Background: a hospital roll container is washed after every trip. Its welded stainless frame needs a closed roof.

- Datum: the frame's top plane, at the middle of the opening.
- The opening between the top rails is 840 × 1,040 mm. The rails are 50 mm high with 1.5 mm walls, and their edges are rounded to 3 mm.
- The roof's outside is to lie level with the rails' tops, so that nothing catches or collects water.
- It is welded to all four rails and helps keep the frame square.
- It carries no goods. The lifting loads enter the end rails through separate posts.
- Nothing may reach more than 50 mm below the top plane, to keep the loading space.
- 40 a year.

A flat sheet laid in the opening would leave only its thin edge to weld. Folding all four edges down by 20 mm gives a rim that lies along each rail, and it stiffens the edge against welding distortion. The rim uses less than half of the 50 mm available.

The sheet is stainless 304, which welds to the frame and stands daily washing. With no goods to carry, 1.21 mm is enough and keeps the roof near 9 kg. It is laser-cut and folded with a 1.3 mm inside radius, to 838 × 1,038 mm outside, which gives 1 mm of play a side. At the opening's full 840 × 1,040 mm it would have none, and would jam in any frame that comes out slightly small. It is fitted while the top rails are only tacked, before weld shrinkage can close the opening.

The blank is relieved at its corners, about 3 mm from each edge, so the four folds don't collide. Those small openings must be filled during welding, or wash water gets in. The sheet goes in from above with its rims down, which leaves its outer edges level with the rails. Between them runs a groove about 6.5 mm wide and 3 mm deep: the fold's outside radius of 2.5 mm, the play of 1 mm and the rail's rounded edge of 3 mm. The weld must run all round without a break and fill it level, or it holds water and lets it in.

A level sheet this thin sags by more than 1 mm in the middle under its own weight, and a pool stays there after washing. So before the rims are folded, the sheet gets two light creases from corner to corner that raise its middle by 10 mm. That gives a fall of at least 1° to every side (10 mm over 514 mm at the least). The outermost 5 mm are left flat for the folds, so the edges stay level with the rails.

The part in FreeCAD (millimetres):

```python
"""Roof sheet, drawn upside down: its outer edges lie on z = 0, the frame's top plane, its rims point to +z, and its raised middle to -z."""

import math

import FreeCAD as App
import Part
from FreeCAD import Vector

T_SKIN = 1.21
R_SKIN = 1.3
CART_W = 900
CART_L = 1100
POST_W = 30
OPEN_W, OPEN_L = CART_W - 2 * POST_W, CART_L - 2 * POST_W
DOOR_RIM = 20
ROOF_PLAY = 1  # a side, in the welded opening
ROOF_W, ROOF_L = OPEN_W - 2 * ROOF_PLAY, OPEN_L - 2 * ROOF_PLAY
ROOF_RISE, ROOF_EDGE = 10, 5  # the middle is raised to shed water; the edge stays flat for the folds


def fold(across, along, depth, t, r):
    """A sheet with two edges folded up, running along y; r is the inside radius."""
    x = across / 2
    bend = r + t
    c = x - bend  # the bends' centres lie at x = -c and c, z = bend

    def at(px, pz):
        return Vector(px, -along / 2, pz)

    def line(a, b):
        return Part.LineSegment(at(*a), at(*b)).toShape()

    def arc(side, radius, a, b):
        d = radius * math.sqrt(0.5)
        return Part.Arc(at(*a), at(side * (c + d), bend - d), at(*b)).toShape()

    section = Part.Wire([
        line((-x, depth), (-x, bend)),
        arc(-1, r + t, (-x, bend), (-c, 0)),
        line((-c, 0), (c, 0)),
        arc(1, r + t, (c, 0), (x, bend)),
        line((x, bend), (x, depth)),
        line((x, depth), (x - t, depth)),
        line((x - t, depth), (x - t, bend)),
        arc(1, r, (x - t, bend), (c, t)),
        line((c, t), (-c, t)),
        arc(-1, r, (-c, t), (t - x, bend)),
        line((t - x, bend), (t - x, depth)),
        line((t - x, depth), (-x, depth)),
    ])
    return Part.Face(section).extrude(Vector(0, along, 0))


def pan(length, width, depth, t, r):
    """A sheet with four edges folded up, relieved at the corners."""
    relief = r + 1.5 * t
    sides = fold(length, width - 2 * relief, depth, t, r)
    ends = fold(width, length - 2 * relief, depth, t, r)
    ends = ends.rotated(Vector(0, 0, 0), Vector(0, 0, 1), 90)
    return sides.fuse(ends).removeSplitter()


def make_roof_crown():
    """A low pyramid on z = 0 with its tip toward -z; the sheet's two creases follow its slanting edges."""
    half_w, half_l = ROOF_W / 2 - ROOF_EDGE, ROOF_L / 2 - ROOF_EDGE
    across = Part.makePolygon([
        Vector(-half_w, -ROOF_L, 0),
        Vector(half_w, -ROOF_L, 0),
        Vector(0, -ROOF_L, -ROOF_RISE),
        Vector(-half_w, -ROOF_L, 0),
    ])
    along = Part.makePolygon([
        Vector(-ROOF_W, -half_l, 0),
        Vector(-ROOF_W, half_l, 0),
        Vector(-ROOF_W, 0, -ROOF_RISE),
        Vector(-ROOF_W, -half_l, 0),
    ])
    crown = Part.Face(across).extrude(Vector(0, 2 * ROOF_L, 0))
    return crown.common(Part.Face(along).extrude(Vector(2 * ROOF_W, 0, 0)))


def make_roof_sheet():
    crown = make_roof_crown()
    roof = pan(ROOF_W, ROOF_L, DOOR_RIM, T_SKIN, R_SKIN)
    roof = roof.fuse(crown).removeSplitter()
    roof = roof.cut(crown.translated(Vector(0, 0, T_SKIN)))  # leaves the sheet's thickness
    return roof.removeSplitter()


result = make_roof_sheet()
Part.show(result)
```
